Please design the radial member of a fan's wire guard. There are four per fan, 90° apart, so 80,000 a year.

Datum: the fan's axis and the front rim of its drum, whose bore is 300 mm.

- Three wire hoops of 3.5 mm, with mean diameters of 98, 180 and 267 mm, lie across its room side. Their backs are 1 mm behind the rim.
- On the drum's wall is a V-shaped loop, from 9 to 25 mm deep, its inside 19 mm wide at the wall and, at its middle, 5.5 mm in from the bore. The member passes under it.
- At 31 mm deep follows a flat seat, 7 mm across, at radius 149.2, with an M3 thread. The screw comes from the axis side.
- Blades of 140 mm radius turn from about 43 mm deep.

A 50 N push on the guard's middle gives each member 12.5 N, at the smallest hoop. Expect grease and damp. The guard must not come off without a tool.

One bent wire can carry the hoops, pass the loop and reach the seat. I take 4 mm S355 wire. As a plain cantilever from the smallest hoop to the leg, it sees 12.5 × 98 / 6.28 = 195 MPa. The flattened end is weaker and needs a test.

It starts at radius 43, just inside the smallest hoop. At the wall it turns back through an inner radius of 4 mm, one wire diameter, which the wire bends to without cracking. The leg's outer face lies at 149.2, level with the seat, so the leg slides in without being sprung.

The last 18 mm is pressed flat to 1.6 × 7.8 mm and pierced 4 mm, which gives the M3 screw 0.5 mm each way for legs that stand slightly off their angle or depth. The flat fits under the loop too. The leg ends 36.5 mm deep, ahead of the blades. Powder coat goes on after welding, since bare metal is needed at the crossings.

The part in FreeCAD (millimetres):

```python
"""Spoke. The origin is on the fan's axis, 3 mm behind the drum's front rim; z points to the room."""

import math

import FreeCAD as App
import Part
from FreeCAD import Vector

DRUM_R = 150
SEAT_DEPTH = 31
SEAT_H = 0.8
SPOKE_D = 4
SPOKE_DEPTH = 3
SPOKE_START = 43
SPOKE_BEND = 6
SPOKE_CHAMFER = 0.3
LEG_R, LEG_L = DRUM_R - SEAT_H - SPOKE_D / 2, 33.5  # clear of bore and loop, so that only its end bears
TAB_L, TAB_HOLE = 18, 4  # the leg's end is pressed flat and screwed to its seat; the hole leaves the M3 screw 0.5 each way
TAB_T, TAB_W, TAB_RUN = 0.4 * SPOKE_D, 1.96 * SPOKE_D, 1.2 * SPOKE_D

neck, tab = TAB_L + TAB_RUN - LEG_L, LEG_R + (SPOKE_D - TAB_T) / 2

start = Vector(SPOKE_START, 0, 0)
bend_start = Vector(LEG_R - SPOKE_BEND, 0, 0)
bend_end = Vector(LEG_R, 0, -SPOKE_BEND)
bend_mid = Vector(
    LEG_R - SPOKE_BEND + SPOKE_BEND * math.sin(math.pi / 4),
    0,
    -SPOKE_BEND + SPOKE_BEND * math.cos(math.pi / 4),
)
path = Part.Wire([
    Part.LineSegment(start, bend_start).toShape(),
    Part.Arc(bend_start, bend_mid, bend_end).toShape(),
    Part.LineSegment(bend_end, Vector(LEG_R, 0, neck)).toShape(),
])
profile = Part.Wire([Part.makeCircle(SPOKE_D / 2, start, Vector(1, 0, 0))])
spoke = path.makePipeShell([profile], True, False)
spoke = spoke.makeChamfer(
    SPOKE_CHAMFER,
    [e for e in spoke.Edges if abs(e.CenterOfMass.x - SPOKE_START) < 1e-4],
)

x, y, z = tab - TAB_T / 2, TAB_W / 2, neck - TAB_RUN
flare = Part.makeLoft(
    [
        Part.Wire([Part.makeCircle(SPOKE_D / 2, Vector(LEG_R, 0, neck), Vector(0, 0, 1))]),
        Part.makePolygon(
            [Vector(x, -y, z), Vector(x + TAB_T, -y, z), Vector(x + TAB_T, y, z), Vector(x, y, z)],
            True,
        ),
    ],
    True,
)
flat = Part.makeBox(TAB_T, TAB_W, TAB_L, Vector(x, -y, -LEG_L))
hole = Part.makeCylinder(
    TAB_HOLE / 2,
    SPOKE_D,
    Vector(tab - SPOKE_D / 2, 0, SPOKE_DEPTH - SEAT_DEPTH),
    Vector(1, 0, 0),
)

result = spoke.fuse(flare).fuse(flat).cut(hole).removeSplitter()
Part.show(result)
```
